A small latch on an outdoor fuse tube is held shut by one spring. Design that spring. Origin: the axis of an 8 mm stud that carries it; x and y lie in the plane square to the stud.

- Along the stud there is room from the ferrule's side, at 16 mm, to a retaining washer at 26 mm.
- The latch offers a groove that starts at (−34.5, 22), slopes 40° down toward +x and runs out near (−25, 14). The groove is centred 19 mm along the stud.
- A fixed 5 mm peg at (9, 10), which ends 28 mm along the stud, takes the reaction.
- Force on the latch at rest: about 15 to 20 N, square to the groove. The latch then moves about 4 mm against the spring each time it opens.
- It must go on by hand and last for decades in rain and salt.
- 3,000 a year.

The stud and the two resting points call for a torsion spring. I coil it from 2 mm stainless 301 wire, which needs no coating.

The mean diameter is 11 mm, so the coil has 9 mm inside and turns freely on the 8 mm stud. It has 850° of wire, about 2.4 turns, and is 7.2 mm long, within the 10 mm of room.

The long leg is 35 mm and ends in the latch's groove. The short one is 13 mm and stands upright against the peg, whose centre is 10 mm up.

With the legs counted, the rate is about 1,530 Nmm per radian. Formed with 22° of preload, it gives 590 Nmm, or 17 N at the long leg's tip. Opening adds about 7°, to some 770 Nmm. That is 32 × 770 / (π × 2³) = 980 MPa, and about 1,140 on the inside of the coil, which hard-drawn spring wire of this size can take.

The model, in CadQuery:

```python
"""Latch spring, drawn as it sits with the latch shut. Free, it has 22° less wrap: coil it to 828°.

To bring it to the brief's axes, turn it by +230° about z and move it 19 mm out along the stud.
"""

import cadquery as cq

WOUND_R = 5.5  # mean radius of the coil
LATCH_SPRING = dict(wire=2, pitch=2.2, wrap=850, legs=(35, 13))


def torsion_spring(wire, pitch, wrap, legs):
    """Comes in along +y, winds right-handed about z, and leaves after wrap degrees."""
    helix = cq.Wire.makeHelix(pitch, pitch * wrap / 360, WOUND_R)
    spring = (
        cq.Workplane("XZ")
        .moveTo(WOUND_R, 0)
        .circle(wire / 2)
        .sweep(cq.Workplane(obj=helix), isFrenet=True)
    )
    ends = spring.faces("%PLANE").sort(lambda f: f.Center().z).vals()
    for end, leg in zip(ends, legs):
        spring = spring.union(cq.Solid.extrudeLinear(end, end.normalAt() * leg))
    return spring


result = torsion_spring(**LATCH_SPRING)
```
